In a robot's hydraulic breaker this piston strikes the chisel with at least 200 J, 500 times a minute, and 60 are needed a year. Heights above the struck face: it runs in bores of 45 mm from 56 to 105, 50 mm from 105 to 254 and 40 mm from 270 to 308, with nitrogen above under a ceiling at 386; oil at 12 MPa always enters the 50 mm bore through 9 mm ports at 117, and a valve feeds that bore's top. After a 53 mm lift the piston must open a signal groove at 167.5 to 172.5 to the oil below, at the blow it must join that groove to a vent groove at 182.5 to 197.5, and without work under the chisel it drops 10 mm further and must stop on oil.

The bores set three diameters, each 0.06 mm under: a 39.94 mm tail, a 49.94 mm land and a 44.94 mm nose. Oil lifts on 373 mm² and drives down on 706 mm², so the downstroke wins.

At the blow the land's lower edge is at 115 mm. Lifted 52.5 mm, it reaches the signal groove and starts to open it. A waist in the land, from 158 to 196 mm and 45 mm across, spans both grooves at the blow and vents the signal. In an empty blow the land covers the lower ports and stops on the trapped oil.

The piston is 321 mm long and weighs 3.9 kg. With 240 J, my estimate, it lands at √(2 × 240 / 3.9) = 11 m/s, which sends about 220 MPa through the steel. So I take 42CrMo4, turned with 0.25 mm a side for grinding, hardened through and ground. Chamfers of 2 mm keep the struck edge from chipping.

In sharp inside corners a hardened piston can crack in the quench or under the blows, so the four at both ends of the land and of the waist have a radius of 1 mm. At a 53 mm lift the land's upper end is at 268 mm, 2 mm below the 40 mm bore, but the piston can run on to 270 mm, where the radius would strike that bore's sharp mouth. So I ask that bore's designer for a chamfer of 1.5 mm at the mouth; the 45 mm bore's mouth already has one of 1 mm, which clears the lower radius.

The part in FreeCAD (millimetres):

```python
"""Piston. z = 0 is its top end and the struck face is at z = -321, so at the blow a height above that face is z + 321.
LINER_TOP, LINER_END, PISTON_TOP, PISTON_END and PISTON_WAIST are depths below the top of the breaker's body, with the piston
at its lowest, 10 mm below the blow; PISTON_LIFT is its whole travel from there."""

import FreeCAD as App
import Part
from FreeCAD import Vector

LINER_TOP = 130
LINER_END = 295
PISTON_TAIL, PISTON_LAND, PISTON_NOSE, PISTON_TOP, PISTON_END, PISTON_WAIST, PISTON_LIFT = 40, 50, 45, 89, 410, (214, 252), 65
CORNER_R = 1  # in the inside corners, against cracks


def groove_ring(rim, floor, z, width):
    base = Vector(0, 0, z - width / 2)
    return Part.makeCylinder(rim / 2, width, base).cut(Part.makeCylinder(floor / 2, width, base))


def cut_grooves(shape, grooves):
    """Grooves about z, each as (diameter of its rim, of its floor, z of its middle, width)."""
    for groove in grooves:
        shape = shape.cut(groove_ring(*groove))
    return shape


def piston_rounds():
    """(diameter, top, bottom) of tail, land and nose."""
    steps = [PISTON_TOP - depth for depth in (PISTON_TOP, LINER_TOP + PISTON_LIFT, LINER_END, PISTON_END)]
    return [(d - 0.06, top, bottom) for d, top, bottom in zip((PISTON_TAIL, PISTON_LAND, PISTON_NOSE), steps, steps[1:])]


def waist(rim, floor, top, depths):
    """A groove between two depths, in a piece that begins at the depth top."""
    return (rim, floor, top - sum(depths) / 2, depths[1] - depths[0])


def piston_grooves(stock):
    return [waist(PISTON_LAND - 0.06 + 2 * stock, PISTON_NOSE, PISTON_TOP, PISTON_WAIST)]


def circles_by_height(shape):
    circles = [e for e in shape.Edges if isinstance(e.Curve, Part.Circle)]
    return sorted(circles, key=lambda e: e.CenterOfMass.z)


stock = 0

rounds = [Part.makeCylinder(diameter / 2 + stock, top - bottom, Vector(0, 0, bottom)) for diameter, top, bottom in piston_rounds()]
part = rounds[0].multiFuse(rounds[1:]).removeSplitter()
part = cut_grooves(part, piston_grooves(stock))
circles = circles_by_height(part)
part = part.makeFillet(CORNER_R, [circle for circle in circles[1:-1] if circle.Curve.Radius < PISTON_LAND / 2 - 1])  # both ends of the land and of the waist
ends = circles_by_height(part)
part = part.makeChamfer(2 + stock, [ends[0], ends[-1]])

result = part
Part.show(result)
```
